In an air-operated spindle lock, thin standing plates hang on straps screwed to the housing. Pads under the straps hold the plates off, so that a turning disc can run in each space.

The strap is 9 mm wide and 1 mm thick, held by two M5 screws 10 mm apart on a 94.5 mm radius. The disc is 1 mm thick with a rim radius of 88, and needs 0.2 mm clear on each face. The housing bore has a radius of 100.

The straps flex at every locking, and should flex from the same place each time. The most loaded pad passes on 500 N sideways by friction.

Make 2,400 a year; all in one table must be equally thick.

A pad must be as thick as a disc with its two gaps: 1 + 2 x 0.2 = 1.4 mm. Pads are laser-cut from DC01 sheet and ground to that size together, so a table's set is equal and the plates hang square. The load is pressure and light shear, which mild steel bears.

One pad spans both screws. Two loose washers could turn or be lost, and would leave the strap unsupported between them. The outline is a 19 x 9 mm slot shape, as wide as the strap, so the strap starts to flex at the pad's end.

It lies 2 mm outside the disc's rim and 0.9 mm inside the bore. Two 5.5 mm holes leave 1.75 mm at the sides. To hold 500 N at friction 0.1, each screw must press with 2.5 kN.

The model, in OpenSCAD:

```openscad
// Strap pad.

$fn = 96;

clear_5 = 5.5;
disc_t = 1;
running = 0.2;
spacer_t = disc_t + 2 * running;
strap_w = 9;
strap_pitch = 10;
strap_holes = [[0, -strap_pitch / 2], [0, strap_pitch / 2]];

module pad() {
    linear_extrude(spacer_t)
        difference() {
            hull()
                for (p = strap_holes)
                    translate(p) circle(d = strap_w);
            for (p = strap_holes)
                translate(p) circle(d = clear_5);
        }
}

pad();
```
